Four of these links raise a robot's load deck, 8,000 a year. One end is pushed along by a slider and the other lifts the deck. A pin at the exact middle is braced by shorter links outside, so that the deck end rises straight.

The pin centres are 0, 65 and 130 mm along the link. All pins are 8 mm and run in flanged bushes of 10 mm outside diameter and 5.5 length, one on each side. Slider and deck lug are both 54 mm wide and stand between the bushes, with 0.4 mm of play a side. They reach 15 and 18 mm from their pins toward the link's middle. The short links' inner faces are 67.2 mm apart.

The link works from 17° to 49° above level. At 17° the worst loads are 5 kN level at the slider, 1.5 kN upright at the deck and 5.2 kN at the middle.

The link has to straddle a 54 mm block at each end and keep both sides in step, so it is a fork folded from one 4 mm S235 plate. The side plates' inner faces are 56.6 mm apart, which is the block plus a bush flange and 0.4 mm on each side.

Each side is 24 mm high with round ends. At the middle hole 1.5 kN on a 62 mm lever gives 93 N m, 131 MPa in the two sides. The 4.8 kN along the link adds 43. That makes about 175 MPa, without counting the web.

The web that joins the sides is 50 mm long and stops 40 mm short of either end pin, clear of slider and lug. The six 10 mm bush seats are reamed in line after folding.

The part in FreeCAD (millimetres):

```python
"""Long link."""

import FreeCAD as App
import Part
from FreeCAD import Vector

LINK_L = 130
LINK_T = 4
LINK_R = 12
LINK_BUSH = 10
SLIDER_W = 54
SIDES = (1, -1)
X = Vector(1, 0, 0)

LINK_GAP = 1.3  # a bush's flange and 0.4 of play
LONG_X = SLIDER_W / 2 + LINK_GAP  # from the link's middle plane to the inner face of each side


def rounded_block(half, height, r, start, end):
    """A block on z = 0, centred in x, with its two long top edges rounded."""
    block = Part.makeBox(2 * half, end - start, height, Vector(-half, start, 0))
    edges = [e for e in block.Edges
             if e.CenterOfMass.z > height - 0.01 and abs(e.CenterOfMass.x) > half - 0.01]
    return block.makeFillet(r, edges)


def side_plate(x0):
    """A plate with round ends, from x0 to x0 + LINK_T."""
    a, b = Vector(x0, 0, -LINK_R), Vector(x0, LINK_L, -LINK_R)
    c, d = Vector(x0, LINK_L, LINK_R), Vector(x0, 0, LINK_R)
    wire = Part.Wire([
        Part.LineSegment(a, b).toShape(),
        Part.Arc(b, Vector(x0, LINK_L + LINK_R, 0), c).toShape(),
        Part.LineSegment(c, d).toShape(),
        Part.Arc(d, Vector(x0, -LINK_R, 0), a).toShape(),
    ])
    return Part.Face(wire).extrude(X * LINK_T)


def make_long_link():
    """A fork, folded from one plate; y runs from the slider's pin to the deck's."""
    x, top, web = LONG_X + LINK_T, LINK_R + 2 * LINK_T, (LINK_L / 2 - 25, LINK_L / 2 + 25)
    plates = [side_plate(min(side * LONG_X, side * x)) for side in SIDES]
    bridge = rounded_block(x, top, 2 * LINK_T, *web).cut(
        rounded_block(LONG_X, top - LINK_T, LINK_T, *web))
    part = bridge.multiFuse(plates).removeSplitter()
    for k in range(3):
        part = part.cut(Part.makeCylinder(LINK_BUSH / 2, 2 * x, Vector(-x, k * LINK_L / 2, 0), X))
    return part


result = make_long_link()
Part.show(result)
```
